Design the end bracket that carries the pinion end of a servo motor and bolts it to a gear case. Heights are from the case's face, positive toward the motor. 200 a year, with no casting tools.

- Case: 50 mm pilot bore, 3 mm deep; M5 threads, 9.7 mm deep, on a 70 mm circle at the corners, for M5 x 14 screws.
- Motor frame from 7.5 mm up: 60 mm square with a 53 mm bore. Its corners are notched for the M5 screws, from 18.5 mm off centre both ways; a bevel from (23, 18.5) to (18.5, 23) keeps each notch clear of the bore.
- Four M3 tie bolts on a 61 mm circle, 30 degrees from the square's axes, reach down to 1.5 mm.
- Shaft bearing 20 x 32 x 7 mm from 4 to 11 mm; shaft seal 20 x 30 x 5 mm on the case side.
- Windings begin at 15 mm.
- The pinion loads this bearing with 970 N radially. Grease on the case side.

What matters most is that the shaft stays true to both the case and the frame. The bracket is therefore turned from 6061, with a 49.97 mm pilot below, a 52.97 mm spigot above and the bearing seat all on one axis. About 10 mm of metal surrounds the seat. The spigot ends at 13 mm, 2 mm short of the windings.

The seal sits in a 30 mm bore from the case side. A 1.5 mm web, open to 27 mm, separates it from the bearing and gives each a shoulder.

The outline is then milled to 60 mm square. The corners are stepped down from 7.5 to 5.5 mm, so that the M5 x 14 screws get 8.5 mm of thread in the case. The tie bolts screw into the bracket itself, with 6 mm engaged, twice their diameter; no nuts are needed.

The model, in CadQuery:

```python
"""Front bracket."""

import cadquery as cq
from math import dist

FRAME = 60  # width of case, flanges and motor
FLANGE_D = 80  # the square flanges' corners are turned
BOLT_CIRCLE = 70
SLIP = 0.03  # spigots
CLEAR = {2.5: 2.9, 3: 3.4, 4: 4.5, 5: 5.5}
FRONT_BEARING_OUTER = 32  # 6804
SEAL_D = 30
PILOT_D, PILOT_H = 50, 3  # the case's pilot bore
FRONT_H, FRONT_CORNER_H = 7.5, 5.5
NOTCH = 18.5
NOTCH_DEEP = 23
RIB_R = 0.6
STEP_R = 5.5  # the cutter's radius in the notches
TIE_CIRCLE = 61
TIE_ANGLE = 30
REGISTER_D = 53
FRONT_SPIGOT_H = 5.5
FRONT_WEB = 4
EDGE = 0.4
FRONT_START = 0.3 - PILOT_H
FRONT_OUTSIDE = [(PILOT_D - SLIP, 0), (FLANGE_D, FRONT_H), (REGISTER_D - SLIP, FRONT_H + FRONT_SPIGOT_H)]
FRONT_INSIDE = [(SEAL_D, FRONT_WEB - 1.5), (27, FRONT_WEB), (FRONT_BEARING_OUTER, FRONT_H + FRONT_SPIGOT_H)]


def chamfered(start, steps, edge, side):
    """Corners (radius, height) along a stepped outside (side 1) or inside (side -1), with every open edge chamfered."""
    points, low = [], start
    for k, (diameter, high) in enumerate(steps):
        radius = diameter / 2
        drops = [side * (diameter - steps[n][0]) / 2 if 0 <= n < len(steps) else 2 * edge for n in (k - 1, k + 1)]
        below, above = (max(drop, 0) if drop <= edge else min(edge, drop / 2) for drop in drops)
        points += [(radius - side * below, low), (radius, low + below), (radius, high - above), (radius - side * above, high)]
        low = high
    return [p for p, before in zip(points, [None] + points) if before is None or dist(p, before) > 1e-6]


def upright_at(reach):
    """Picks the edges that stand at this distance from the middle, along x or y."""
    return lambda e: abs(max(abs(e.Center().x), abs(e.Center().y)) - reach) < 1e-6


def motor_block(low, height):
    """The motor's square with its four notched corners."""
    quarter = [(FRAME / 2, NOTCH), (NOTCH_DEEP, NOTCH), (NOTCH, NOTCH_DEEP), (NOTCH, FRAME / 2)]
    corners = (
        quarter
        + [(-y, x) for x, y in quarter]
        + [(-x, -y) for x, y in quarter]
        + [(y, -x) for x, y in quarter]
    )
    return (
        cq.Workplane("XY", origin=(0, 0, low))
        .polyline(corners).close()
        .extrude(height)
        .edges("|Z").filter(upright_at(NOTCH_DEEP)).fillet(STEP_R)
        .edges("|Z").filter(upright_at(FRAME / 2)).fillet(RIB_R)
    )


outside = chamfered(FRONT_START, FRONT_OUTSIDE, EDGE, 1)
inside = chamfered(FRONT_START, FRONT_INSIDE, EDGE, -1)

corner_cutter = (
    cq.Workplane("XY", origin=(0, 0, FRONT_CORNER_H))
    .circle(FLANGE_D)
    .extrude(FRONT_H)
    .cut(motor_block(FRONT_CORNER_H, FRONT_H))
)

bracket = (
    cq.Workplane("XZ")
    .polyline(outside + inside[::-1]).close()
    .revolve(360, (0, 0, 0), (0, 1, 0))
    .intersect(cq.Workplane("XY").box(FRAME, FRAME, FRAME))
    .cut(corner_cutter)
)

bracket = (
    bracket.copyWorkplane(cq.Workplane("XY"))
    .polarArray(BOLT_CIRCLE / 2, 45, 360, 4)
    .circle(CLEAR[5] / 2)
    .cutBlind(FRONT_H)
)
bracket = (
    bracket.copyWorkplane(cq.Workplane("XY"))
    .polarArray(TIE_CIRCLE / 2, TIE_ANGLE, 360, 4)
    .circle(3 / 2)
    .cutBlind(FRONT_H)
)

result = bracket
```
